This part joins a placement nozzle to the hollow motor shaft that turns it. Measure from the shaft's lower end.

Above: the shaft is 5 mm with a 2.5 bore, and has a flat 0.3 deep from 3 to 7 up. The motor's pilot face is 10.5 up.

Below: the nozzle's shoulder, 10 across, must seat 12 down. From that shoulder rise a 6.98 shank, 6.8 long, and a 4.99 nose ending at 10.3. A groove in the shank takes four 2.5 balls, centred 4.5 above the shoulder. A silicone hose 9 × 11, 10.5 long, presses them inward. They must not fall out when the nozzle is away.

Two O-rings, 5 × 1, keep 0.6 bar of vacuum at shaft and nose. The tip can push up with 10 N; torque is 0.018 N m. Nozzles change often, by machine. 1200 a year.

Balls and nozzle shanks rub here at every change, so I choose steel over aluminium: 11SMnPb30, turned and blackened. The outside and the nozzle's socket are cut in one chucking, and the shaft's bore is then made with that outside in a collet, so the nozzle runs true.

A web 1.4 thick rests on the shaft's end. It sets the tip's height and takes the 10 N, so the set screw is left with the torque and the pull of nozzle changes. The total length of 21.5 leaves 1 to the motor's pilot.

The socket is 7 across and 7.2 deep, and the nose bore ends at 10.6. Both are deeper than the nozzle, so its shoulder seats first.

Each ball hole is 2.6 wide and narrows to 2.3, which keeps the ball in. The hose covers a shallow waist, 9.5 across.

Seal grooves of 6.75 squeeze the O-rings by about 12%. The shaft's seal lies below the M3 set screw, so that hole can't leak.

The model, in build123d:

```python
"""Holder. Its mouth is at z = 0. The balls' holes narrow inward, so the balls stay in when the nozzle is out."""

from math import cos, radians, sin
from build123d import *

EDGE = 0.3  # broken edges and lead-ins
SHAFT_D = 5
TURN_NOSE = 12
SLIDE_Z = 23
FOOT_T = 4
MOTOR_Z = SLIDE_Z + FOOT_T
HOLDER_Z, HOLDER_L, HOLDER_D, HOLDER_BORE = 3, 21.5, 10, SHAFT_D + 0.01
WAIST_D, WAIST_FROM, WAIST_TO = 9.5, 0.8, 8.5
SOCKET_D, SOCKET_DEPTH, NIPPLE_DEPTH = 7, 7.2, 10.6
HOLDER_SEAT, HOLDER_WAY = MOTOR_Z - TURN_NOSE - HOLDER_Z, 3  # the shaft's end stands on a web, which sets the tip's height
SEAL_GROOVE_D = 6.75
SEAL_GROOVE_W = 1.3
SEAL_H = (8.7, 13.7)
BALLS = 4
BALL_H = 4.5
BALL_HOLE, BALL_MOUTH, BALL_SEAT_R = 2.6, 2.3, 3.9
HOLDER_SCREW_H = 17
UP = (Align.CENTER, Align.CENTER, Align.MIN)


def half_section(points):
    """A sketch of (radius, height) points, to revolve about z."""
    with BuildSketch(Plane.XZ) as section:
        Polygon(*points, align=None)
    return section.sketch


def radial(r, z, angle=0):
    """A place on a round piece, with its z pointing outward."""
    way = (cos(radians(angle)), sin(radians(angle)), 0)
    return Location(Plane((r * way[0], r * way[1], z), (0, 0, 1), way))


bore, web, socket, outside = HOLDER_BORE / 2, HOLDER_WAY / 2, SOCKET_D / 2, HOLDER_D / 2
with BuildPart() as holder:
    revolve(half_section([
        (socket + EDGE, 0), (outside, 0), (outside, WAIST_FROM), (WAIST_D / 2, WAIST_FROM), (WAIST_D / 2, WAIST_TO), (outside, WAIST_TO),
        (outside, HOLDER_L - EDGE), (outside - EDGE, HOLDER_L), (bore + EDGE, HOLDER_L), (bore, HOLDER_L - EDGE),
        (bore, HOLDER_SEAT), (web, HOLDER_SEAT), (web, NIPPLE_DEPTH), (bore, NIPPLE_DEPTH),
        (bore, SOCKET_DEPTH + EDGE), (bore + EDGE, SOCKET_DEPTH), (socket, SOCKET_DEPTH), (socket, EDGE)]))
    with Locations(*[(0, 0, h) for h in SEAL_H]):
        Cylinder(SEAL_GROOVE_D / 2, SEAL_GROOVE_W, mode=Mode.SUBTRACT)
    with Locations(*[radial(outside, BALL_H, k * 360 / BALLS) for k in range(BALLS)]):
        CounterBoreHole(BALL_MOUTH / 2, BALL_HOLE / 2, outside - BALL_SEAT_R, outside / 2)
    with Locations(radial(0, HOLDER_SCREW_H)):
        Cylinder(3 / 2, HOLDER_D, align=UP, mode=Mode.SUBTRACT)

result = holder.part
```
